- Job: one of a pair of side plates that hang the ground rollers of a 750 kg tracked tiller under a track beam.
- Datum: the rear roller's axis; forward and up are positive.
- Roller axles at 0, 295, 590 and 885 mm, all at height 0. Each is 100 mm long between the plates and takes an M16 bolt at each end.
- Spacer bars between the plates at 70, 150, 660 and 740 mm, height 0, M10 at each end.
- The beam is 100 mm wide. Its upright side runs from 10 to 860 mm forward and from 56 to 106 mm up.
- The rubber track's inner face runs 52 mm below the axles and must not be touched.
- Load: 4 kN on one roller when the machine rides over a stone, shared by the pair.
- Mud, stones and standing water.
- 1,200 a year.

The plate has to join four axles to the beam and stay clear of the moving track. A flat blank does that, so it is laser-cut from 6 mm S235 and welded to the beam's side.

At 2 kN per plate the pressure on an M16 bolt is 2,000 / (16 x 6) = 21 N/mm², so 6 mm is ample.

The lower edge is 36 mm below the axles. That leaves 16 mm above the track and 27 mm of steel round the 17.5 mm holes. The upper edge reaches 77 mm, which laps the beam by 21 mm and gives a long, accessible weld.

The spacer bars get 11 mm holes. All eight holes are cut in the same pass as the outline, so the axles line up without a drilling jig. The ends are rounded and the edges dressed, because hands and mud both get in here.

CAD program (OpenSCAD, mm):

```openscad
// Track plate. X is forward and Y up; the rear roller's axis, the brief's datum, lies at X = 40, Y = 0.

$fn = 96;

CLEAR_10 = 11;
CLEAR_16 = 17.5;
ROLLER_YS = [40, 335, 630, 925];
TRACK_PLATE_T = 6;
STAY_YS = [110, 190, 700, 780];

eps = 0.01;

// The face inside a band drawn tight round circles, each (x, y, r).
module band(circles) {
    hull()
        for (c = circles)
            translate([c[0], c[1]])
                circle(r = c[2]);
}

module holes(points, d) {
    for (p = points)
        translate([p[0], p[1], -eps])
            cylinder(d = d, h = TRACK_PLATE_T + 2 * eps);
}

difference() {
    linear_extrude(height = TRACK_PLATE_T)
        band([
            [ROLLER_YS[0], 0, 36],
            [ROLLER_YS[3], 0, 36],
            [ROLLER_YS[3] - 10, 62, 15],
            [ROLLER_YS[0] + 10, 62, 15]
        ]);
    holes([for (y = ROLLER_YS) [y, 0]], CLEAR_16);
    holes([for (y = STAY_YS) [y, 0]], CLEAR_10);
}
```
